At the tail of a racing quadcopter, one part holds the video antenna, the battery plug and a capacitor's legs. Datum: midway between two posts, at the underside of the top plate; x left, y aft, z up, mm.

- Posts at x = ±14: 4.6 diameter down to z = -5, then a 5.6 bead 1.5 high.
- Antenna: 17.5 diameter, 11.7 long, with a 4 mm stem. It leans back 45 degrees, behind the top plate, which ends at y = 6.9.
- Plug: 5.2 x 10.2 x 11, upright near (-13.6, 10.9), top at z = 4.2. Each flat side has two grooves, 1.3 wide and 0.5 deep, 1.6 and 3.6 above its lower end. Mating pushes it down with 30 N.
- Legs: two, 1.3 diameter, running aft at x = ±2.5, z = -13.7, from y = -5 to the capacitor's can, 12.5 across, at y = 9.5. From there the can droops 11 degrees toward the tail.
- Propeller discs of 38 radius turn about (±59, 2.5).
- It must survive crashes and release everything for repair without glue.
- 2,000 a year.

Crashes and glue-free repair both ask for a rubbery part that grips by stretching, so I mould it in TPU. Every seat is undersized: 4.5 mm on the posts' 4.6 mm necks, 17.2 mm for the antenna, and 0.4 mm less than the plug. The collars rest on the posts' beads and fill the 5 mm up to the top plate, which locks them.

The cup is 20 mm across with 1.4 mm walls and a 2 mm floor, pierced for the stem. Gussets on the arms support it. Its inside lies at 45 degrees to the mould's opening, so a loose core forms it.

The plug enters from below and ribs snap into its grooves. Four ribs, 0.3 mm proud and 5.1 mm long, carry the 30 N at about 5 MPa. That is a lot for a soft rib and has to be tested.

A 2 mm thick fork hangs down to the capacitor's legs and pinches them in 1 mm slits. The collars clear the propellers by 2.6 mm.

The model, in build123d:

```python
"""Rear mount. Antenna cup and plug holder; the origin lies between the posts, on the arms' underside, 7.6 mm below the brief's datum.

DECK, ROOF, REAR_POST, MOUNT_Z, CUP_AT, PLUG_AT, PLUG_TOP and CAPACITOR_AT count from the craft's own datum, 37.5 mm ahead of the brief's and 33 mm below it.
"""

import math
from build123d import *

DECK = 11
STANDOFF_D = 4.6
STANDOFF_L = 22
STANDOFF_END_D = 5.6
REAR_NECK = 5
ROOF = DECK + STANDOFF_L
REAR_POST = (14, 37.5)
CAP_HOLE = (2.5, 12.8)
CAPACITOR_AT = (47, 19.3)
LEG_SLEEVE = 1.3
SOFT_DRAFT, SOFT_LEAD, SOFT_EDGE = 1, 0.4, 0.6
SHUT_OFF = 4  # the gussets under the cup lean as the mould's halves do where they shut on each other
MOUNT_Z, MOUNT_H, COLLAR_D, MOUNT_ARM_W, MOUNT_ARM_END, MOUNT_BLEND = 25.4, 6.6, 9, 5.6, (8.2, 16.6), 1.5
COLLAR_GRIP, ANTENNA_GRIP, PLUG_GRIP = 0.1, 0.3, 0.4  # each seat is so much smaller than what stretches it
CUP_AT, CUP_LEAN, CUP_D, CUP_L, CUP_FLOOR, CUP_HOLE = (52.3, 31.4), 45, 20, 12.5, 2, 6
ANTENNA_D = 17.5
DIMPLE_AT, DIMPLE_D, DIMPLE_FLOOR = (16, 4.3), 3.3, 9.4
FORK_Y, FORK_T, FORK_TOP, FORK_SPAN, FORK_W, FORK_SLIT, FORK_BELOW = 6.2, 2, 3, 22, 10, 1, 1.6  # pinches the capacitor's sleeved legs
PLUG_AT, PLUG_TURN, PLUG_TOP, PLUG_WALL = (-13.6, 48.4), -8, 37.2, 1.4  # the holder keeps as far from the propeller as the collar does
PLUG = (5.2, 10.2, 11)
PLUG_ROUND = 2.2
PLUG_FLUTES, FLUTE_D, FLUTE_DEPTH = (1.6, 3.6), 1.3, 0.5  # the plug's finger grooves; ribs in the holder snap into them
UP = (Align.CENTER, Align.CENTER, Align.MIN)


def rounding(before, corner, after, radius):
    """Start, middle and end of the arc that rounds a corner."""
    back, on = (before - corner).normalized(), (after - corner).normalized()
    half = math.radians(back.get_angle(on)) / 2
    return corner + back * (radius / math.tan(half)), corner + (back + on).normalized() * (radius / math.sin(half) - radius), corner + on * (radius / math.tan(half))


def outline(corners):
    """A face from corners (x, y, radius)."""
    points = [Vector(x, y) for x, y, _ in corners]
    arcs = [rounding(points[k - 1], points[k], points[(k + 1) % len(points)], corner[2]) for k, corner in enumerate(corners)]
    with BuildSketch() as face:
        with BuildLine():
            for k, arc in enumerate(arcs):
                Line(arcs[k - 1][2], arc[0])
                if corners[k][2]:
                    ThreePointArc(*arc)
        make_face()
    return face.sketch


def both_sides(half):
    return half + [(-x, y, r) for x, y, r in reversed(half)]


def pair(x, y):
    return [(x, y), (-x, y)]


def turned(profile):
    """The half section (radius, z) of a round piece, as a sketch to revolve."""
    with BuildSketch(Plane.XZ) as section:
        Polygon(*profile, align=None)
    return section.sketch


def draft(height, angle=SOFT_DRAFT):
    return height * math.tan(math.radians(angle))


def plug_outline(grow=0):
    """XT30 in plan: square at the plus end, round at the other."""
    x, y = PLUG[0] / 2 + grow, PLUG[1] / 2 + grow
    return outline(both_sides([(x, -y, 0.3), (x, y, PLUG_ROUND + grow)]))


def flute_places():
    """The axes of the grooves across the plug's flat sides."""
    return [Location((x, -PLUG_ROUND / 2, z), (90, 0, 0)) for z in PLUG_FLUTES for x, _ in pair(PLUG[0] / 2 + FLUTE_D / 2 - FLUTE_DEPTH, 0)]


def cup_place():
    return Location((0, CUP_AT[0] - REAR_POST[1], CUP_AT[1] - MOUNT_Z), (-CUP_LEAN, 0, 0))


def holder_place(z=0):
    return Location((PLUG_AT[0], PLUG_AT[1] - REAR_POST[1], z), (0, 0, PLUG_TURN))


def mount_plan():
    """Arms, collars and plug holder at their top, blended into each other."""
    with BuildSketch() as plan:
        for (x0, y0), (x1, y1) in zip(pair(REAR_POST[0] + 1, 0), pair(*MOUNT_ARM_END)):
            SlotCenterPoint(((x0 + x1) / 2, (y0 + y1) / 2), (x1, y1), MOUNT_ARM_W)
        with Locations(*pair(REAR_POST[0], 0)):
            Circle(COLLAR_D / 2)
        with Locations(holder_place()):
            RectangleRounded(PLUG[0] + 2 * PLUG_WALL, PLUG[1] + 2 * PLUG_WALL, PLUG_WALL)
        offset(amount=MOUNT_BLEND)
        offset(amount=-MOUNT_BLEND)
    return plan.sketch


def over_arms():
    """The room above the mount's arms, widening upward."""
    plan = mount_plan()
    with BuildPart() as room:
        extrude(Pos(0, 0, MOUNT_H) * plan, amount=CUP_D / 2, dir=(0, 0, 1), taper=-SHUT_OFF)
    return room.part


def cup_seat():
    """The half section of the antenna's room in the cup, with the hole for its stem."""
    r, mouth = (ANTENNA_D - ANTENNA_GRIP) / 2, CUP_L - SOFT_LEAD
    taper = draft(mouth - CUP_FLOOR, SOFT_DRAFT / 2)
    return turned([(0, 0), (CUP_HOLE / 2, 0), (CUP_HOLE / 2 + draft(CUP_FLOOR), CUP_FLOOR), (r - taper / 2, CUP_FLOOR), (r + taper / 2, mouth), (r + SOFT_LEAD, CUP_L), (0, CUP_L)])


def collar_seat():
    """The half section of a collar's bore: free round the standoff's bead, tight on its neck."""
    top, free, tight = ROOF - MOUNT_Z, STANDOFF_END_D / 2 + 0.05, (STANDOFF_D - COLLAR_GRIP) / 2
    shoulder = top - REAR_NECK
    return turned([(0, 0), (free + SOFT_LEAD, 0), (free, SOFT_LEAD), (free, shoulder), (tight, shoulder), (tight, top), (0, top)])


plan, flare, pocket, legs = mount_plan(), over_arms(), plug_outline(-PLUG_GRIP / 2), CAPACITOR_AT[1] - MOUNT_Z
holder, foot = holder_place(PLUG_TOP - PLUG[2] - MOUNT_Z), legs - LEG_SLEEVE / 2 - FORK_BELOW
fork = outline(both_sides([(FORK_W / 2, foot, 1), (FORK_W / 2 + 1, 0, 1.5), (FORK_SPAN / 2, 0, 0), (FORK_SPAN / 2, FORK_TOP, 0)]))
slit = outline(both_sides([(FORK_SLIT / 2 + 2 * SOFT_LEAD, foot - 0.1, 0), (FORK_SLIT / 2, foot + 1, 0), (FORK_SLIT / 2, legs + LEG_SLEEVE / 2, 0.4)]))
with BuildPart() as cup:
    Cylinder(CUP_D / 2, CUP_L, align=UP)
    fillet(cup.edges().group_by(Axis.Z)[-1], SOFT_EDGE)
with BuildPart() as cup_room:
    revolve(cup_seat(), Axis.Z)
with BuildPart() as collar_room:
    revolve(collar_seat(), Axis.Z)
with BuildPart() as plug_room:
    extrude(pocket, amount=PLUG[2], both=True)
    with Locations(*flute_places()):
        Cylinder(FLUTE_D / 2, PLUG[1] / 2, mode=Mode.SUBTRACT)
    with BuildSketch(Plane.XY.offset(-holder.position.Z)):
        add(plug_outline(SOFT_LEAD - PLUG_GRIP / 2))
    extrude(amount=2 * SOFT_LEAD, taper=30)
with BuildPart() as mount:
    extrude(Pos(0, 0, MOUNT_H) * plan, amount=MOUNT_H, dir=(0, 0, -1), taper=SOFT_DRAFT)
    with BuildSketch(Plane.XY.offset(MOUNT_H)), Locations(*pair(REAR_POST[0], 0)):
        Circle(COLLAR_D / 2)
    extrude(amount=ROOF - MOUNT_Z - MOUNT_H, taper=3 * SOFT_DRAFT)
    with BuildSketch(Plane.XY.offset(MOUNT_H)):  # a gusset on each arm, under the cup's floor
        with Locations((0, cup_place().position.Y)):
            Ellipse(CUP_D / 2 - 0.2, (CUP_D / 2 - 0.2) * math.cos(math.radians(CUP_LEAN)))
    gussets = extrude(amount=CUP_D / 2, mode=Mode.PRIVATE) & flare
    add(split(gussets, Plane(cup_place()), Keep.BOTTOM, mode=Mode.PRIVATE))
    with Locations(cup_place()):
        add(cup.part)
        add(cup_room.part, mode=Mode.SUBTRACT)
    split(bisect_by=Plane.XY)
    with BuildSketch(Plane.XZ.offset(-FORK_Y)):
        add(fork)
        with Locations(*pair(CAP_HOLE[0], 0)):
            add(slit, mode=Mode.SUBTRACT)
    extrude(amount=FORK_T / 2, both=True)
    with Locations(*pair(REAR_POST[0], 0)):
        add(collar_room.part, mode=Mode.SUBTRACT)
    with Locations(holder):
        add(plug_room.part, mode=Mode.SUBTRACT)
    with Locations(Plane((DIMPLE_FLOOR, *DIMPLE_AT), z_dir=(1, 0, 0))):
        Cylinder(DIMPLE_D / 2, MOUNT_ARM_W, align=UP, mode=Mode.SUBTRACT)

result = mount.part
```
